At each top corner of a bench frame an upright, a long rail and a short cross member meet. This part ties the three together from outside.

Datum: the upright's outer corner, at the level of the rail's top face.

- All three are 30 mm square, with edges rounded to 2 mm.
- Rail and cross member start 30 mm from the datum and run away at right angles. The upright ends 2 mm below their top faces.
- Each has a slot along the middle of every face, 15 mm from its edges, in which M6 nuts slide.
- Moment to pass between the upright and either member: 6 N m. Direct load: 35 N.
- The frame's inside must stay free.
- 240 a year, for indoor use. Hands touch it.

One folded piece can reach all three members from outside. It is laser-cut from 2 mm 5052, which folds without cracking, then tumbled and anodised.

The top reaches 60 mm along rail and cross member. Two flaps go 32 mm down the upright's outer faces, and run on along rail and cross member. Each flap is stiff in its own plane, so it holds the corner square whether a moment opens or closes it.

Every member gets two M6 screws per face, 13 mm apart: 39 and 52 mm along the top and the flaps, 11 and 24 mm down the upright. A moment of 6 N m puts 6000 / 13 = 460 N on each flap screw. An M6 clamped with about 4 kN holds some 600 N by friction.

The top alone would be too weak. A moment that closes the corner presses the member's end against the upright, but one that opens it has to bend the sheet. The 28 mm strip over the member has a section modulus of 28 x 2² / 6 = 18.7 mm³, so 6 N m would put 6000 / 18.7 = 320 MPa on it, and 5052-H32 yields at about 190 MPa. So each flap runs on along the member's outer face to 60 mm from the corner, 30 mm deep there, with its two M6 holes 15 mm down. It carries the moment in its own plane: the 28 mm below the bend have a section modulus of 2 x 28² / 6 = 261 mm³, and 6000 / 261 = 23 MPa.

The inside bend radius is 2 mm, like the rounded edges of rail and cross member that the bends lie on, and must not come out larger. The upright ends 2 mm below its neighbours, clear of the bends. The flaps start 4 mm from the corner, so the two bends do not run into each other.

The part in CadQuery (millimetres):

```python
"""Corner cap."""

import cadquery as cq

PROFILE = 30
M6_CLEAR = 6.6
PLATE_R = 2
CAP_T, CAP_REACH, CAP_DROP, CAP_NOTCH = 2, 60, 32, 4
CAP_TOP_HOLES, CAP_FLAP_HOLES = (39, 52), (11, 24)


def cap_top():
    """The corner cap's top: x and y run from the upright's outer corner along rail and cross member."""
    return (
        cq.Workplane("XY")
        .polyline([(CAP_T, CAP_T), (CAP_REACH, CAP_T), (CAP_REACH, PROFILE), (PROFILE, CAP_REACH), (CAP_T, CAP_REACH)])
        .close()
        .extrude(CAP_T)
        .edges("|Z and (not <X) and (not <Y)")
        .fillet(PLATE_R)  # the bends run to the other ends
        .faces(">Z")
        .workplane(origin=(0, 0, 0))
        .pushPoints([spot for at in CAP_TOP_HOLES for spot in ((at, PROFILE / 2), (PROFILE / 2, at))])
        .hole(M6_CLEAR)
    )


def cap_flap():
    """A flap below its bend, on the upright and on along the member: x as on the top, y up from the frame's top face."""
    return (
        cq.Workplane("XZ")
        .polyline([
            (CAP_NOTCH, -CAP_DROP),
            (PROFILE - PLATE_R, -CAP_DROP),
            (PROFILE, -PROFILE),
            (CAP_REACH, -PROFILE),
            (CAP_REACH, -CAP_T),
            (CAP_NOTCH, -CAP_T),
        ])
        .close()
        .extrude(CAP_T)
        .edges("|Y and (not >Z)")
        .fillet(PLATE_R)
        .faces("<Y")
        .workplane(origin=(0, 0, 0))
        .pushPoints([(PROFILE / 2, -drop) for drop in CAP_FLAP_HOLES] + [(at, -PROFILE / 2) for at in CAP_TOP_HOLES])
        .hole(M6_CLEAR)
    )


bend = (
    cq.Workplane("XY", origin=(0, 0, -CAP_T))
    .moveTo(CAP_NOTCH, -CAP_T)
    .rect(CAP_REACH - CAP_NOTCH, CAP_T, centered=False)
    .revolve(90, (0, CAP_T, 0), (-1, CAP_T, 0))
)
flap = cap_flap().union(bend)
cap = cap_top().union(flap).union(flap.mirror((1, -1, 0)))

result = cap
```
